This is the housing of a robot's elbow drive, 1,200 a year: it holds a 76 x 16 mm motor stator with 3.5 mm end turns, an 88 mm brake behind it and two 30 x 42 x 7 mm shaft bearings with a 6 mm oil seal between them. Measured from its seat, it enters a 92 mm bore in a cast link with twelve M4 threads on a 102 mm circle and a 3 mm dowel at radius 51; in front lies a strain wave gear's 110 mm brim with an 88 mm bore and the same screw circle, whose cup leaves room inside for a hub up to 55 mm across. The gear passes 217 N m at peak, its wave generator must run within 0.02 mm of centre, and a rear cap needs three M3 threads on an 82 mm circle. An M4 set screw through the housing's wall must press on the stator's bare stack, to bond the housing to the motor's earth wire.

Centring decides the shape. The 42.006 mm bearing bore and the 87.992 mm spigot for the gear are turned in one chucking, so their error is little more than their play. Aluminium 6061 machines quickly and leads the stator's heat into the link through a wall over 7 mm thick.

The bearings sit in a hub, 48 mm across, that ends 25 mm ahead of the seat, inside the gear's cup. This gives 16 mm between bearing centres without a longer drive. A rear lip and two ring grooves locate bearings and seal, and a 3 mm trough in the web takes the stator's end turns.

The 6 mm flange is clamped between gear and link. Twelve M4 at 4 kN hold 12 × 4,000 × 0.15 × 0.051 = 367 N m. The pilot has 0.1 mm of play, so the dowel beside it goes in as well. The dowel's hole leaves under 1 mm of floor, which I accept, since the screws carry the torque.

The part in CadQuery (millimetres):

```python
"""Elbow frame."""

import math
import cadquery as cq

CASTING_PLAY = 0.1  # off the diameter of the pilots by which frames and output rings sit in a casting, so that the round dowel beside each goes in too
SLIP = 0.006
SPIGOT_PLAY = 0.008
LEAD = 0.5  # lead-in chamfer
REAM_RUN_OUT = 0.7
PITCH = {3: 0.5}
CLEARANCE = {4: 4.5}
DOWEL, DOWEL_LENGTH = 3, 8  # ISO 2338
AIR_GAP, END_TURNS, WEB, TROUGH = 0.4, 3.5, 5, 3  # the stator's front end turns lie in a trough of the frame's web
SPIGOT_HIGH = 2.5
BEARING_LIP_THICK, BEARING_LIP_WIDE = 1, 1.2  # behind the rear bearing; with a retaining ring before it, that bearing takes the shaft's forward thrust
SKIRT = 2  # the wall round the brake
RETAINER_THICK, RETAINER_GROOVE, RETAINER_DEEP = 0.8, 0.9, 0.6
SPACER_ROOM = 1.2
STATOR_SCREW, STATOR_SCREW_ANGLE, STATOR_SCREW_BEHIND = 4, 60, 3  # it bears on the bare stack, and bonds the frame to the motor's earth wire
RING_SCREWS = 12
CAP_SCREWS = 3
CAP_SCREW = 3

outside, circle, screw, flange = 110, 102, 4, 6
hub, bearing_d, bearing_wide = 25, 42, 7
body, stator, rotor, stack, brake = 92, 76, 44, 16, 14

# the stations along the axis
web = flange - WEB
located = web + BEARING_LIP_THICK
iron = web + TROUGH - 1 - END_TURNS
step = iron - stack - END_TURNS - 1
grooves = (located + bearing_wide + RETAINER_THICK - RETAINER_GROOVE,
           hub - bearing_wide - SPACER_ROOM - RETAINER_THICK)

trough_bore = rotor + 2 * AIR_GAP + 1
brake_d = body - 2 * SKIRT
spigot_d = circle - 2 * screw - 6
cap_circle = (stator + brake_d) / 2


def chamfered(corners):
    """An outline in which each corner that has a third number is chamfered by it."""
    points = []
    for before, corner, after in zip(corners[-1:] + corners[:-1], corners, corners[1:] + corners[:1]):
        if len(corner) == 2:
            points.append(corner)
            continue
        for toward in (before, after):
            share = corner[2] / math.dist(corner[:2], toward[:2])
            points.append((corner[0] + (toward[0] - corner[0]) * share, corner[1] + (toward[1] - corner[1]) * share))
    return points


def frame_section():
    seat, pilot, mouth = (bearing_d + SLIP) / 2, (body - CASTING_PLAY) / 2, step - brake / 2
    lip, spigot, front = bearing_d / 2 - BEARING_LIP_WIDE, (spigot_d - SPIGOT_PLAY) / 2, flange + SPIGOT_HIGH
    return [(lip, web), (trough_bore / 2, web), (trough_bore / 2, web + TROUGH), (stator / 2 - 1, web + TROUGH),
            (stator / 2 - 1, iron), (stator / 2, iron), (stator / 2, step, LEAD),
            (brake_d / 2, step), (brake_d / 2, mouth, LEAD), (pilot - 0.3, mouth, LEAD), (pilot - 0.3, -9), (pilot, -8), (pilot, 0),
            (outside / 2, 0, LEAD), (outside / 2, flange, LEAD), (spigot, flange), (spigot, front, 0.3),
            (seat + 3, front), (seat + 3, hub, LEAD), (seat, hub, LEAD), (seat, located), (lip, located)]


def stator_screw():
    """The radial thread, from the frame's outside to the stack."""
    angle = math.radians(STATOR_SCREW_ANGLE)
    plane = cq.Plane(
        origin=(0, 0, iron - stack + STATOR_SCREW_BEHIND),
        xDir=(0, 0, 1),
        normal=(math.cos(angle), math.sin(angle), 0),
    )
    return (
        cq.Workplane(plane)
        .workplane(offset=body / 2)
        .circle(STATOR_SCREW / 2)
        .extrude(-((body - stator) / 2 + 2))
    )


def make_frame():
    """Holds stator, brake and both shaft bearings; the flexspline is clamped to its flange."""
    frame = (
        cq.Workplane("XZ")
        .polyline(chamfered(frame_section()))
        .close()
        .revolve(360, (0, 0, 0), (0, 1, 0))
    )
    for z in grooves:
        frame = frame.cut(
            cq.Workplane("XY", origin=(0, 0, z))
            .circle(bearing_d / 2 + RETAINER_DEEP)
            .extrude(RETAINER_GROOVE)
        )

    # the pattern straddles +X, where the dowel stands
    ring_holes = (
        cq.Workplane("XY")
        .polarArray(circle / 2, 180 / RING_SCREWS, 360, RING_SCREWS)
        .circle(CLEARANCE[screw] / 2)
        .extrude(flange)
    )
    frame = frame.cut(ring_holes)

    dowel_deep = DOWEL_LENGTH / 2 + 0.5
    dowel = cq.Workplane("XY", origin=(circle / 2, 0, 0))
    frame = frame.cut(dowel.circle(DOWEL / 2).extrude(dowel_deep))
    frame = frame.cut(dowel.circle(DOWEL / 2 - 0.1).extrude(dowel_deep + REAM_RUN_OUT))

    # threads for the cap, each with its tap drill going on by two pitches
    pitch = PITCH[CAP_SCREW]
    for d, depth in ((CAP_SCREW, 8), (CAP_SCREW - pitch, 8 + 2 * pitch)):
        frame = frame.cut(
            cq.Workplane("XY", origin=(0, 0, step))
            .polarArray(cap_circle / 2, 0, 360, CAP_SCREWS)
            .circle(d / 2)
            .extrude(depth)
        )

    return frame.cut(stator_screw())


result = make_frame()
```
